The foot of a 22 kg robot arm joins its lowest joint to a steel table. Datum: the joint's vertical axis at table level; +y points to the cables.

- Table: six M8 bolts on 146 mm, the first on the x axis.
- Joint output: faces down at 27.5 mm, 71 mm across, to be centred over 2 mm. Fourteen M3 screws from below on 62 mm: sixteen even places from 11.25°, without 78.75° and 258.75°, anticlockwise from +y seen from below. A 3 mm pin at y = 25 mm.
- A 90 mm bearing ring must turn freely round it. A seal lip, 96 mm across, runs on the part at 41 mm height.
- Two M12 sockets at x = ±11 mm, 10 mm high, wired to the centre.
- An earth screw inside.
- A zero mark on the outside at −y, below the one on the joint.
- Water must not collect round the bearing.
- 107 Nm peak, tilting or turning.
- 60 a year.

Almost every face is round about one axis, so I turn the foot from a mild steel blank. Weight does no harm at the table, and steel takes the threads well. Mild steel rusts, so the foot is painted. The joint's seat, the pin's hole, the seal's running face, the threads and the spot under the earth screw are masked, and the running face is greased. The underside and the spots under the M3 heads and M8 washers are masked too, because paint creeps under load and lets the screws go slack.

The flange is 166 mm across and 10 mm thick, just wide enough for M8 washers. Tilting by 107 Nm loads the worst bolt with 2 × 107 / (6 × 0.073) = 490 N, which is little for M8.

A 112 mm collar rises to the seal's running face. Inside it an 8 mm web carries the joint. Below the web an 84 mm room gives access to the screws and space for wires, and an M3 earth thread goes up into the web.

For the sockets I mill a notch 48 mm wide and 22 mm high. Its flat at y = 51 mm leaves about 10 mm of wall for their threads. A 4 mm drain leads from the bearing's recess past the room and out into the notch. Drilled straight up from the table, it would leave only 1 mm of land there beside the room, and water would creep through to the wires. So I drill it from above, leaning 10° outward, which leaves 1.3 mm of solid wall beside the room. A 5 mm outlet from the notch meets it, 2.5 mm above the table. The land between notch and room is then 8.5 mm wide. Water on the table can still creep under a dry face, so the underside needs a film of flange sealant when the foot is bolted down, with the outlet kept clear. The joint's seat needs the same film, or water creeps in round the output and down the screw holes.

The part in CadQuery (millimetres):

```python
"""Base."""

import math
import cadquery as cq

SHOULDER_HEIGHT = 184
SLIP = 0.04
LEAD_IN = 0.5
PITCH = {3: 0.5}
CLEAR = {3: 3.4, 8: 9}
FLANGE_T = 6
PIN_D = 3
SKIRT_Z = 11
MARK_ANGLE, MARK_D, MARK_DEPTH, MARK_L = 180, 3, 0.6, 9

# The shoulder drive, and the levels that follow from its sizes
ROLL = 132
BEARING_D, BEARING_W, RACE_D = 90, 17.5, 72
LINK_PCD, LINK_HOLES, FLANGE_ANGLES = 62, 16, (78.75, 258.75)
FLANGE_D, PIN_R = RACE_D - 1, LINK_PCD / 2 - 6
OUT_Z = BEARING_W + 1 + FLANGE_T
LINK_ANGLES = [a for a in ((k + 0.5) * 360 / LINK_HOLES for k in range(LINK_HOLES)) if a not in FLANGE_ANGLES]

LINK_WEB = 8
LINK_PILOT = 2
LINK_BORE = 20
BASE_D = 166
BASE_T = 10
COLLAR_D = 112
BOLT_PCD = 146
BOLTS = 6
BASE_ROOM_D, SOCKET_FLAT, SOCKET_NOTCH, SOCKET_ROOF, SOCKET_X, SOCKET_Z = 84, 51, 48, 22, 11, 10
EARTH_R, EARTH_ANGLE, EARTH_THREAD = 38, 40, 7
DRAIN_D, DRAIN_R, DRAIN_LEAN = 4, 43.5, 10  # drilled from the floor of the bearing's recess, leaning outward past the room
OUTLET_D, OUTLET_L, OUTLET_Z = 5, 6, 5  # from the notch's flat in to the drain, clear of the table
LEVEL = SHOULDER_HEIGHT - ROLL
BASE_FACE = LEVEL - OUT_Z
DRAIN_TOP = BASE_FACE + LINK_PILOT + 0.5


def cos(angle):
    return math.cos(math.radians(angle))


def sin(angle):
    return math.sin(math.radians(angle))


def polar(r, angle):
    return r * cos(angle), r * sin(angle)


def broken(profile):
    """A half section whose corners marked (radius, z, size) are chamfered."""
    out = []
    for before, here, after in zip(profile[-1:] + profile[:-1], profile, profile[1:] + profile[:1]):
        for other in (before, after) if len(here) > 2 else (None,):
            f = here[2] / math.dist(here[:2], other[:2]) if other else 0
            out.append(tuple(round(p + (q - p) * f, 4) for p, q in zip(here[:2], other or here)))
    return out


def base_plane(z):
    """The drive's plane, facing down, at a depth z below its level."""
    return cq.Workplane(cq.Plane(origin=(0, 0, LEVEL - z), xDir=(0, 1, 0), normal=(0, 0, -1)))


def base_profile():
    clear, pilot = BEARING_D / 2 + 1, FLANGE_D / 2
    return broken([
        # The recess that goes over the drive's bearing and is piloted by its output flange, from the skirt inward
        (clear, LEVEL - SKIRT_Z, LEAD_IN),
        (clear, BASE_FACE + LINK_PILOT),
        (pilot, BASE_FACE + LINK_PILOT, LEAD_IN),
        (pilot, BASE_FACE),
        (LINK_BORE / 2, BASE_FACE, LEAD_IN),
        (LINK_BORE / 2, BASE_FACE - LINK_WEB, LEAD_IN),
        (BASE_ROOM_D / 2, BASE_FACE - LINK_WEB),
        (BASE_ROOM_D / 2, 0, LEAD_IN),
        (BASE_D / 2, 0, LEAD_IN),
        (BASE_D / 2, BASE_T, 2),
        (COLLAR_D / 2 + 4, BASE_T),
        (COLLAR_D / 2, BASE_T + 4),
        (COLLAR_D / 2, LEVEL - SKIRT_Z, 1.5),
    ])


base = cq.Workplane("XZ").polyline(base_profile()).close().revolve(360, (0, 0, 0), (0, 1, 0))

# Output holes and pin
link_holes = (
    base_plane(OUT_Z + LINK_WEB)
    .pushPoints([polar(LINK_PCD / 2, a) for a in LINK_ANGLES])
    .circle(CLEAR[3] / 2)
    .extrude(-LINK_WEB)
)
pin_hole = (
    base_plane(OUT_Z + LINK_WEB)
    .pushPoints([(PIN_R, 0)])
    .circle((PIN_D + SLIP) / 2)
    .extrude(-LINK_WEB)
)
base = base.cut(link_holes).cut(pin_hole)

# Zero mark in the collar
zero_mark = (
    base_plane(SKIRT_Z + MARK_L)
    .pushPoints([polar((COLLAR_D + MARK_D) / 2 - MARK_DEPTH, MARK_ANGLE)])
    .circle(MARK_D / 2)
    .extrude(-(MARK_L + 1))
)
base = base.cut(zero_mark)

# Bolts to the table
bolt_holes = (
    cq.Workplane("XY")
    .polarArray(BOLT_PCD / 2, 0, 360, BOLTS)
    .circle(CLEAR[8] / 2)
    .extrude(BASE_T)
)
base = base.cut(bolt_holes)

# Socket notch
socket_notch = (
    cq.Workplane("XY", origin=(0, SOCKET_FLAT + 30, 0))
    .rect(SOCKET_NOTCH, 60)
    .extrude(SOCKET_ROOF)
    .edges("|Z")
    .fillet(5.5)
)
base = base.cut(socket_notch)

# Drain and its outlet
drain = (
    cq.Workplane(cq.Plane(
        origin=(0, DRAIN_R, DRAIN_TOP),
        xDir=(1, 0, 0),
        normal=(0, -sin(DRAIN_LEAN), cos(DRAIN_LEAN)),
    ))
    .circle(DRAIN_D / 2)
    .extrude(-(DRAIN_TOP - OUTLET_Z) / cos(DRAIN_LEAN))
)
outlet = (
    cq.Workplane("XZ", origin=(0, SOCKET_FLAT, OUTLET_Z))
    .circle(OUTLET_D / 2)
    .extrude(OUTLET_L)
)
base = base.cut(drain).cut(outlet)

# Sockets
sockets = (
    cq.Workplane("XZ", origin=(0, SOCKET_FLAT, SOCKET_Z))
    .pushPoints([(SOCKET_X, 0), (-SOCKET_X, 0)])
    .circle(12 / 2)
    .extrude(16)
)
base = base.cut(sockets)

# Earth screw: a blind thread; its core hole goes on for four pitches
earth = cq.Workplane("XY", origin=(*polar(EARTH_R, EARTH_ANGLE), BASE_FACE - LINK_WEB))
base = base.cut(earth.circle(3 / 2).extrude(EARTH_THREAD))
base = base.cut(earth.circle((3 - PITCH[3]) / 2).extrude(EARTH_THREAD + 4 * PITCH[3]))

result = base
```
